- Carries the front right motor of a folding quadcopter; swings 116° clockwise from open to folded.
- Datum: hinge axis, underside z = 0, x along the arm, y to its left.
- Fixed 2.5 mm hinge pin; a retainer bears on the arm at z = 8.4.
- On the pin: a cam 8.8 across and 1.2 high that rises 0.8, its key 3 wide, out to radius 5.7 and up to z = 2.7, at 28°. Above it, a 4.4 mm spring, 6 long, pushes up with about 18 N.
- Stop walls parallel to the arm, 5.52 from the axis: left when open, right when folded.
- Motor: 16 mm base at (73, 3), seat at z = 7.4, three M1.6 screws on a 10 mm circle from below. It lifts 1.4 N and twists 13 N mm.
- A 1.2 mm cover closes the underside; its 1.7 mm screw enters at (19, 0), z = 3. Its posts round the three motor screws bear under the motor's floor at z = 6.2.
- Five wires, up to 0.9 mm, leave the hinge at -152°.
- Outdoors, with knocks. 60,000 a year.

Lift puts only 1.4 N x 73 mm = 102 N mm on the hinge, so stiffness, knocks and mass decide. Glass-filled nylon, moulded, gives a light channel with its hinge, wire ways and motor seat in one piece.

The channel is 11 mm wide with 1.1 mm side walls and opens downward, so one core forms it and the wires are laid in before the cover goes on. Its top is two facets meeting in a ridge at 8.4 mm. The straight flanks of the root are what meet the stops.

In the knuckle a tube surrounds the spring. The wires pass between this tube and the outer wall, away from the coil, and leave through a slot at the back. A second slot takes the cam's key.

The motor sits in a cup 1 mm deep on a 1.2 mm floor with plain holes. Its screws therefore clamp the floor between motor and cover, and no thread is cut in the plastic there. A post at x = 50 gives the long cover a rest.

The part in build123d (millimetres):

```python
"""Front right arm."""

import math
from build123d import *

wall = 1.2
draft = 1.0
deep_draft = 0.6                                   # the spring's tube and bore, and the ways for key and wires
boss_d, pilot_d, clear_d = 3.6, 1.35, 2.0          # for 1.7 mm thread-forming screws
fit = 0.15                                         # play between the cover and the root and post above it
chin_z = 32
deck_z = chin_z + wall
arm_w, arm_h, arm_eave, arm_step, arm_wall = 11, 8.4, 6.4, 6.9, 1.1
pod_d, tip_reach, step_x = 18.6, 14, 13
hinge_gap = 0.2
front_arm = dict(reach=73, offset=3, z=deck_z + hinge_gap)
seat_z, motor_base_d, motor_pcd, motor_holes = 7.4, 16, 10, (0, 120, 240)
arm_screw_x = 19
arm_boss_z = 3
rest_x = 50
root_end, root_cores = 13.5, [((7.8, 3), 1.8), ((10.9, -2.4), 2.4)]
pin_d = 2.5
pin_play = 0.1
key_w = 3
key_h = 2.7
spring_d = 4.4
wire_entry, wire_exit, wire_r = 28, -152, 3.8       # the cam's key lies beside the wires' way in


def slope(angle):
    return math.tan(math.radians(angle))


def polar(r, angle, about=(0, 0)):
    return about[0] + r * math.cos(math.radians(angle)), about[1] + r * math.sin(math.radians(angle))


def rect(x0, x1, y0, y1, r=0):
    (x0, x1), (y0, y1) = sorted((x0, x1)), sorted((y0, y1))
    return [(x0, y0, r), (x1, y0, r), (x1, y1, r), (x0, y1, r)]


def outline(corners, z=0.0, inset=0.0):
    """Lines and arcs round anticlockwise corners (x, y, radius), moved in by inset. z may be a function of x and y."""
    lift = lambda p: Vector(p.X, p.Y, z(p.X, p.Y) if callable(z) else z)
    bends = []
    for before, (x, y, r), after in zip(corners[-1:] + corners[:-1], corners, corners[1:] + corners[:1]):
        u, v = (Vector(x, y) - Vector(*before[:2])).normalized(), (Vector(*after[:2]) - Vector(x, y)).normalized()
        turn = math.atan2(u.cross(v).Z, u.dot(v))
        inward = Vector(-u.Y - v.Y, u.X + v.X).normalized()
        p = Vector(x, y) + inward * (inset / math.cos(turn / 2))
        if not r:
            bends.append([lift(p)])
        elif abs(turn) < 1e-6:
            bends.append([lift(p - u * r), lift(p + v * r)])
        else:
            radius = max(r - math.copysign(1, turn) * inset, 0.3)
            back = radius * math.tan(abs(turn) / 2)
            bends.append([lift(p - u * back), lift(p + inward * math.copysign(radius / math.cos(turn / 2) - radius, turn)), lift(p + v * back)])
    edges = []
    for bend, following in zip(bends, bends[1:] + bends[:1]):
        if len(bend) > 1:
            edges.append(Edge.make_three_point_arc(*bend) if len(bend) == 3 else Edge.make_line(*bend))
        edges.append(Edge.make_line(bend[-1], following[0]))
    return Wire(edges)


def slab(corners, *levels):
    """A ruled loft through levels (z, inset), or (z, inset, corners) where the plan changes."""
    return Solid.make_loft([outline(level[2] if len(level) > 2 else corners, *level[:2]) for level in levels], ruled=True)


def drafted(corners, z0, z1, angle=draft, inset=0.0):
    """A plan at z0, narrowing toward z1."""
    return slab(corners, (z0, inset), (z1, inset + abs(z1 - z0) * slope(angle)))


def block(x0, x1, y0, y1, z0, z1, r=0, angle=0):
    return drafted(rect(x0, x1, y0, y1, r), z0, z1, angle)


def post(at, d, z0, z1, angle=draft):
    """A round boss or core pin from z0 to its tip at z1, where it is d across."""
    base, height = Plane((*at, z0), z_dir=(0, 0, z1 - z0)), abs(z1 - z0)
    return Solid.make_cone(d / 2 + height * slope(angle), d / 2, height, base) if angle else Solid.make_cylinder(d / 2, height, base)


def bore(at, d, z0, z1):
    return post(at, d, z0, z1, 0)


def turned(*profile, at=(0, 0)):
    """A profile of (r, z) revolved about a vertical axis."""
    return Pos(*at) * Solid.revolve(Face(Wire.make_polygon([(r, 0, z) for r, z in profile])), 360, Axis.Z)


def pilot(at, z0, z1, d=pilot_d):
    """A blind hole for a thread-forming screw, with a lead-in at its mouth z0."""
    way = math.copysign(1, z1 - z0)
    return turned((0, z0 - way), (d / 2 + 0.2, z0 - way), (d / 2 + 0.2, z0), (d / 2, z0 + 0.3 * way), (d / 2, z1), (0, z1), at=at)


def cut(*tools):
    add(list(tools), mode=Mode.SUBTRACT)


along_x = Plane.YZ                                 # local x, y, z lie along y, z, x


def arm_plan(arm):
    reach, offset, half = arm["reach"], arm["offset"], arm_w / 2
    return [(0, -half + 0.3, 0), (6, -half, 0), (reach + 2, -half, 0), (reach + tip_reach, offset - 3.3, 2), (reach + tip_reach, offset + 2.7, 2),
            (reach + 3, offset + 8, 0), (reach - 5, offset + 7.2, 0), (reach - 13, half, 10), (6, half, 0), (0, half - 0.3, 0)]


def arm_roof(arm, t=0.0):
    """What lies above an arm's top, t under its skin: two facets meet in a ridge, with a low step at the root."""
    half, fall = arm_w / 2, (arm_h - arm_eave) / (arm_w / 2 - 0.5)
    gable = [(-16, arm_eave - 0.6 - t), (-half - 1.5, arm_eave - 0.6 - t), (-0.5, arm_h - t), (0.5, arm_h - t), (half + 1.5, arm_h - t - fall * (half + 1)), (16, arm_eave - 0.6 - t), (16, 14), (-16, 14)]
    ridge = along_x * slab([(y, z, 0) for y, z in gable], (-1, 0), (arm["reach"] + 20, 0))
    chevron = [(-1, -8, 0), (step_x + 4 + t, -8, 0), (step_x + t, 0, 0), (step_x + 1 + t, 8, 0), (-1, 8, 0)]
    return [ridge, slab(chevron, (arm_step - t, 0), (arm_h + 1, -2.5))]


def arm_body(arm, t=0.0):
    """An arm's beam and motor pod as a solid, t under its skin."""
    motor = (arm["reach"], arm["offset"])
    beam = drafted(arm_plan(arm), -t, arm_h + 0.5, inset=t).cut(*arm_roof(arm, t * 1.15))
    if t:
        beam -= post(motor, motor_base_d + 2.4 * t, arm_h + 1, seat_z - wall * t / arm_wall)
    return beam.fuse(post(motor, pod_d - 0.3 - 2 * t, -t, seat_z - wall * t / arm_wall if t else arm_h))


def wire_slot():
    return Rot(0, 0, wire_exit) * block(3.8, 6.5, -1.7, 1.7, -1, 6.6, angle=draft)


def motor_screws(arm):
    return [polar(motor_pcd / 2, angle, (arm["reach"], arm["offset"])) for angle in motor_holes]


arm = front_arm
hand = 1

motor = (arm["reach"], arm["offset"])
with BuildPart() as part:
    add(arm_body(arm))
    # knuckle: a cup round the spring's boss, and a cored root that bears on both stops, with ways for the cam's key and the wires
    add(post((0, 0), arm_w - 0.3, 0, arm_h))
    root = block(-2, root_end, -8, 8, arm_h, wall + fit, angle=draft).fuse(post((0, 0), arm_w + 0.1, arm_h, -2), block(-2, 6.6, -8, 8, arm_h, -2, angle=draft))
    cut(arm_body(arm, arm_wall) - root, post((0, 0), arm_w - 2.25, -1, arm_h - wall), *(post(at, d, 0, 5.4) for at, d in root_cores))
    add(post((0, 0), 6.35, arm_h - 0.5, 2.1, deep_draft))
    cut(post((0, 0), spring_d + 0.25, 0, arm_h - wall, deep_draft), post((0, 0), spring_d + 0.3, 2, 2.4, 40), pilot((0, 0), arm_h - wall, arm_h + 1, pin_d + pin_play))
    ways = block(3.8, arm_w / 2 + 0.45, -key_w / 2 - 0.1, key_w / 2 + 0.1, -1, key_h + 1, angle=deep_draft), block(0.7, root_end + 0.6, -wire_r - 0.75, -wire_r + 0.6, -1, 5.55, angle=deep_draft)
    cut(wire_slot(), *(Rot(0, 0, wire_entry) * way for way in ways))
    # motor cup with holes for its screws, shaft and leads
    cut(post(motor, motor_base_d + 0.2, arm_h + 1, seat_z), bore(motor, 5, 3, arm_h))
    cut(*(bore(at, clear_d - 0.1, 3, arm_h) for at in motor_screws(arm)))
    cut(block(motor[0] - 7.7, motor[0] - 4.6, motor[1] - 2, motor[1] + 2, 3, arm_h, 0.8))
    # the cover's boss, and a post that it rests on
    add([post((arm_screw_x, 0), boss_d, arm_h - 1, arm_boss_z), post((rest_x, 0), 1.6, arm_h - 1, wall + fit)])
    cut(pilot((arm_screw_x, 0), arm_boss_z, arm_h - 0.9))
    if hand < 0:
        mirror(about=Plane.XZ, mode=Mode.REPLACE)

result = part.part
```
